A pool cleaner's shell fills with water when it is dropped in, and its last air collects round the outlet tube at the top. This ring lets that air out and keeps coarse grit from getting in. It sits on an ASA collar with a bore of 50.2 mm, 2.3 mm thick at its end and 56 mm across there, and is joined to it for good; we have no welding machine. On top, 7 mm above the collar, it carries a disc-shaped cover of 56 mm diameter with a locating rim 49.88 mm across and 1 mm deep. The 40 mm tube passes through all three without touching the ring. There is no load but handling. It stands in full sun and chlorinated water, and 30,000 are needed each year.

ASA is the natural choice: it stands the sun, and a solvent joins it to the ASA collar without a machine. The ring is injection moulded.

It is 54 mm across and 7 mm high with a 2 mm wall. A sleeve below, 3 mm long and 50.1 mm across, drops into the collar's bore and gives the solvent a close joint. Above, the 50 mm bore takes the cover's rim.

The wall has three staggered rows of 1.1 mm holes, 116 in all, or about 110 mm² for the air. Grit larger than that stays out.

Holes that all pointed to the centre would each need a pin of its own direction. Instead the 29 holes of each quarter run parallel, so four slides carry all the pins. The middle row has one hole fewer in each quarter, which lets the rows interlock.

The model, in CadQuery:

```python
"""Strainer ring."""

import math
import cadquery as cq

collar_outline = (219, 35.3, 74)
collar = (collar_outline, 221, 251, 7, 28.8, 25.1)
strainer_r, strainer_high, strainer_wall, strainer_sleeve = 27, 7, 2, 3
strainer_holes, strainer_hole_d, strainer_rows = 40, 1.1, (2.2, 3.7, 5.2)


def turned(points):
    """The solid of revolution about z of an outline in (r, z)."""
    return cq.Workplane("YZ").polyline(points).close().revolve(360, (0, 0, 0), (0, 1, 0))


def strainer_room():
    inner, bore = strainer_r - strainer_wall, collar[5] - strainer_wall
    return turned([(0, -strainer_sleeve), (bore, -strainer_sleeve), (bore + 0.05, 0), (inner - 0.06, 1.3), (inner, strainer_high), (0, strainer_high)])


def make_strainer_ring():
    sleeve, quarter = collar[5] - 0.05, strainer_holes // 4
    ring = turned([(0, -strainer_sleeve), (sleeve - 0.5, -strainer_sleeve), (sleeve, 0.5 - strainer_sleeve), (sleeve, 0), (strainer_r, 0), (strainer_r, strainer_high), (0, strainer_high)])
    ring = ring.cut(strainer_room())

    # the holes of each quarter run side by side
    steps = [(k + (1 + row % 2) / 2, z) for row, z in enumerate(strainer_rows) for k in range(quarter - row % 2)]
    pins = (
        cq.Workplane("YZ")
        .workplane(offset=strainer_r / 2)
        .pushPoints([((strainer_r - 1) * math.sin(math.radians(90 * step / quarter - 45)), z) for step, z in steps])
        .circle(strainer_hole_d / 2)
        .extrude(strainer_r)
    )
    for angle in (0, 90, 180, 270):
        ring = ring.cut(pins.rotate((0, 0, 0), (0, 0, 1), angle))
    return ring


result = make_strainer_ring()
```
